A camera looks down on the loading side of a trailer from the end of a horizontal boom. Design the upright that holds the boom.

- It stands on a 140 x 160 mm steel foot plate, which is the datum, and is welded to it. A 36 mm cable hole in the plate lies on the upright's axis.
- The boom is hollow section, 80 mm wide, 50 mm high, 3 mm wall. Its top face is 1,380 mm above the plate, and it meets the upright at its end, welded.
- The boom weighs 7 kg with its centre 570 mm out. Camera and plate weigh 1.1 kg, 1,120 mm out.
- Someone may push the boom sideways with 200 N.
- A 7 mm cable must run hidden from foot to boom.
- Indoors. Yearly need: 40.

Using the boom's own section, 80 x 50 x 3 mm, lets the two meet in a plain 45° mitre. The joint closes both tubes without a cap, and the cable passes from one to the other inside. It enters through the foot plate, so the upright has no side holes.

The 80 mm side faces across the boom, which is where a push acts: 200 N x 1.36 m / 15,300 mm³ = 18 MPa. At the camera, 1.12 m out, the same push also twists the upright with 224 N m: 224,000 N mm / (2 x 3,600 mm² x 3 mm) = 10 MPa of shear. The hanging weight gives about 51 N m on the 50 mm depth, or 4 MPa. Together they make an equivalent stress of under 30 MPa. Mild steel S235 is ample; stiffness for the camera matters more than strength.

The long side measures 1,380 mm, and the short side, under the boom, 1,330 mm. The piece weighs about 8 kg.

It takes one square cut and one mitre on the saw. It is then welded to foot and boom and powder-coated with them.

CAD program (CadQuery, mm):

```python
"""Mast."""

import cadquery as cq

BEAM_Z1 = 752
MAST_WALL = 3
MAST_TOP = 2142
MAST_W = 80
MAST_H = 50
FOOT_T = 10


def box_tube(w, h, wall, length):
    """A cold-formed hollow bar, EN 10219."""
    outside = cq.Workplane("XY").rect(w, h).extrude(length).edges("|Z").fillet(2 * wall)
    inside = cq.Workplane("XY").rect(w - 2 * wall, h - 2 * wall).extrude(length).edges("|Z").fillet(wall)
    return outside.cut(inside)


length = MAST_TOP - BEAM_Z1 - FOOT_T

# the top is mitred at 45 degrees, highest at +x
mitre = (
    cq.Workplane("XZ")
    .polyline([
        (-MAST_H, length - 3 * MAST_H / 2),
        (MAST_H, length + MAST_H / 2),
        (-MAST_H, length + MAST_H / 2),
    ])
    .close()
    .extrude(MAST_W, both=True)
)

result = box_tube(MAST_H, MAST_W, MAST_WALL, length).cut(mitre)
```
